- The lifting eye of a vacuum glass lifter. The crane's shackle goes into it.
- Shackle: 1 t size, with a 10 mm bow, an 11 mm pin and a 17 mm jaw.
- The eye is carried by a rectangular steel tube, 60 mm wide and 40 mm deep with 5 mm corners, which enters it from above. The tube's axis leans 18 degrees from square to the eye, in the direction of the pull.
- The tube ends half-way through the eye. Nothing may stand proud around it on the upper side, where other plates come within 0.5 mm.
- Pull: 5.7 kN, away from the tube. It lies up to 18 degrees out of the eye's plane, depending on how the pane hangs.
- Outdoors, with the shackle rubbing. 120 a year.

A 10 mm plate of S355 fits the 17 mm jaw with room to swing. It is laser-cut, welded to the tube, then zinc-plated.

The tube stands in a window of 61 x 44.7 mm. The length is more than 40 mm because the tube enters at 18 degrees. A tube of exact size fills 40 / cos 18° + 5 x tan 18° = 43.7 mm of it. Rolled tube may be 0.5 mm over size in depth and 0.6 mm in width, and then it fills 60.6 x 44.2 mm and wouldn't go into a window of 60.4 x 43.7 mm. The window therefore allows for a tube 1 mm over size each way, which leaves the largest one 0.4 mm of play in width and 0.5 mm in length. The weld runs all round from below, so the upper side stays clear.

The eye is 62 mm wide and 44 mm long, and takes the shackle by its pin or its bow. Its outer corners have 24 mm radii and guide the shackle to the middle. Outside it 22 mm of plate remains. Taken as a beam hinged at its ends over 82 mm, that bar sees 145 MPa when the pull lies in the eye's plane. With the pull 18 degrees out of it, 5.4 kN along the plate gives 137 MPa and 1.8 kN across it another 100 MPa. The bar's corners then see about 240 MPa, against a yield strength of 355 MPa.

At 18 degrees, 1.8 kN acts across the plate, 44 mm from the eye's inner edge. Two strips of about 19 mm carry it at about 120 MPa, which is why the plate widens to 104 mm round the eye.

The model, in CadQuery:

```python
"""Eye plate. Its upper side lies at z = EYE_T, and the axis of the post (the tube) crosses y = 0 half-way through the plate.

The post stands in the window and is welded all round from below, so that no bead stands proud on the upper side.
"""

import math
import cadquery as cq

POST_W = 60
POST_D = 40
POST_R = 5
EYE_SLOPE = 18
EYE_T = 10
EYE_BACK, EYE_W, EYE_CENTRE, EYE_R, EYE_PLAY = -33, 82, 47, 52, 1      # along the plate, from the post's axis
EYE_HOLE = [(-31, 33, 8), (31, 33, 8), (31, 77, 24), (-31, 77, 24)]

x, slope = EYE_W / 2, math.radians(EYE_SLOPE)
shift = EYE_T / 2 * math.tan(slope)

eye = (
    cq.Workplane("XY")
    .polyline([(-x, EYE_BACK), (x, EYE_BACK), (x, EYE_CENTRE), (-x, EYE_CENTRE)])
    .close()
    .extrude(EYE_T)
    .faces("<Y")
    .edges("|Z")
    .fillet(3)
)
eye = eye.union(cq.Workplane("XY").center(0, EYE_CENTRE).circle(EYE_R).extrude(EYE_T))

# takes a 1 t shackle
hole = cq.Workplane("XY").polyline([(u, v) for u, v, _ in EYE_HOLE]).close().extrude(EYE_T)
for u, v, radius in EYE_HOLE:
    hole = hole.edges(cq.selectors.NearestToPointSelector((u, v, EYE_T / 2))).fillet(radius)

window = (
    cq.Workplane("XY")
    .center(0, shift / 2)
    .rect(POST_W + EYE_PLAY, (POST_D + EYE_PLAY) / math.cos(slope) + shift)
    .extrude(EYE_T)
    .edges("|Z")
    .fillet(POST_R - 1)      # rolled tube may be 0.6 over size
)

result = eye.cut(hole).cut(window)
```
